- Presses a position switch onto the barrel of an air cylinder. A separate hook, wedged under a tie rod, anchors it.
- Datum (0, 0): centre of the hook's rounded tip, seen along the barrel. x runs along the clamp screw toward its head, y away from the barrel. Sizes in mm.
- Tie rod: 5.8 diameter, axis between (−2.0, 4.7) and (−2.7, 4.3).
- Hook: a leaning face that backs the jaw near (6.2, 14.9).
- Screw: M3 × 12 at y = 11, head seated at x = 8.4, pulling with 1 kN.
- Switches: 13 wide. The flat to press is centred at (−12.0, 16.1) on one type and (−12.2, 17.1) on the other, falling toward +x by 17 and 11 degrees, in a notch at least 10.8 long.
- With the screw slack, the switch must not slip out sideways.
- 2,400 a year.

One screw has to do two jobs: grip the tie rod and press the switch. The jaw therefore works as a lever. Its rounded heel rests on the hook's face at about y = 14.9, and the screw pulls 3.9 mm below it. The jaw rocks, its flank closes on the tie rod, and its pad comes down on the switch.

The pad is rounded to 6 mm, so it suits both switch heights and their different tilts. A lip hangs over the switch's far side and keeps it in place while the clamp is slack.

The profile is constant, so it is milled from 6061-T6 flat bar, 10.4 mm wide to fit the notch, then tumbled. The M3 thread runs right through and starts from a small flat spot.

The model, in OpenSCAD:

```openscad
// Clamp jaw.

$fn = 96;
eps = 0.01;

CLAMP_THREAD = 3;
CLAMP_W = 10.4;
// the heel's centre and radius, and the angles at which the jaw's sides leave it
HEEL = [5.2, 14.7];
HEEL_R = 0.8;
HEEL_TOP = 69;
HEEL_BOTTOM = -45;
// lengths of the sides that leave the heel
JAW_BACK = 8.6;
JAW_ROOF = 8.1;
JAW_TOE = [-19.6, 23.9];
JAW_LIP = [[-22.5, 13.2], [-20.8, 12.7], [-18.2, 20.2]];  // hangs over the switch's far side, and keeps it in the slackened clamp
JAW_PAD = [-13, 16.8];
JAW_PAD_R = 6;
JAW_THROAT = [-4.2, 16.2];
JAW_LEG = [-6.8, 5.3];
// angle of the flank's normal, its distance and its ends
JAW_FLANK = 162;
FLANK_FROM_BEAK = 6.6;
FLANK_ENDS = [-2, -6.6];
CLAMP_INSIDE_R = 2.2;
CLAMP_ROUND = 0.6;
SCREW_Y = 11;
SCREW_L = 12;
JAW_SPOT_D = 4;  // flat start for the tap
JAW_SPOT_X = 1.3;

function polar(r, angle) = r * [cos(angle), sin(angle)];

// Point on the line that touches a circle at this angle, counted anticlockwise from the contact.
function tangent_point(centre, radius, angle, station) =
    centre + polar(radius, angle) + polar(station, angle + 90);

function unit(v) = v / norm(v);

// Arc that rounds the corner p between its neighbours a and b.
function corner_arc(a, p, b, r) =
    let (
        u = unit(a - p),
        v = unit(b - p),
        half = acos(u * v) / 2,
        centre = p + unit(u + v) * r / sin(half),
        start = p + u * r / tan(half) - centre,
        from = atan2(start.y, start.x),
        turn = sign(u.y * v.x - u.x * v.y) * (180 - 2 * half),
        steps = ceil($fn * abs(turn) / 360)
    )
    [for (i = [0:steps]) centre + polar(r, from + turn * i / steps)];

// Each corner is [point, radius]; radius 0 leaves it sharp.
module rounded_polygon(corners) {
    n = len(corners);
    polygon([
        for (i = [0:n - 1])
            let (p = corners[i][0], r = corners[i][1])
            each r == 0
                ? [p]
                : corner_arc(corners[(i + n - 1) % n][0], p, corners[(i + 1) % n][0], r)
    ]);
}

module jaw_outline() {
    knee = tangent_point(HEEL, HEEL_R, HEEL_TOP, JAW_BACK);
    roof = tangent_point(HEEL, HEEL_R, HEEL_BOTTOM, -JAW_ROOF);
    tip = tangent_point([0, 0], FLANK_FROM_BEAK, JAW_FLANK, FLANK_ENDS[0]);
    root = tangent_point([0, 0], FLANK_FROM_BEAK, JAW_FLANK, FLANK_ENDS[1]);
    heel_steps = 38;

    rounded_polygon([
        [knee, 0],
        [JAW_TOE, CLAMP_ROUND],
        [JAW_LIP[0], CLAMP_ROUND],
        [JAW_LIP[1], CLAMP_ROUND],
        [JAW_LIP[2], CLAMP_INSIDE_R],
        [JAW_PAD, JAW_PAD_R],
        [JAW_THROAT, CLAMP_INSIDE_R],
        [JAW_LEG, CLAMP_ROUND],
        [tip, 0],
        [root, CLAMP_INSIDE_R],
        [roof, 0],
        for (i = [0:heel_steps])
            [HEEL + polar(HEEL_R, HEEL_BOTTOM + (HEEL_TOP - HEEL_BOTTOM) * i / heel_steps), 0]
    ]);
}

module along_screw(x) {
    translate([x, SCREW_Y, 0]) rotate([0, 90, 0]) children();
}

difference() {
    linear_extrude(CLAMP_W, center = true) jaw_outline();
    along_screw(JAW_SPOT_X) {
        cylinder(d = JAW_SPOT_D, h = SCREW_L);
        translate([0, 0, -SCREW_L]) cylinder(d = CLAMP_THREAD, h = SCREW_L + eps);
    }
}
```
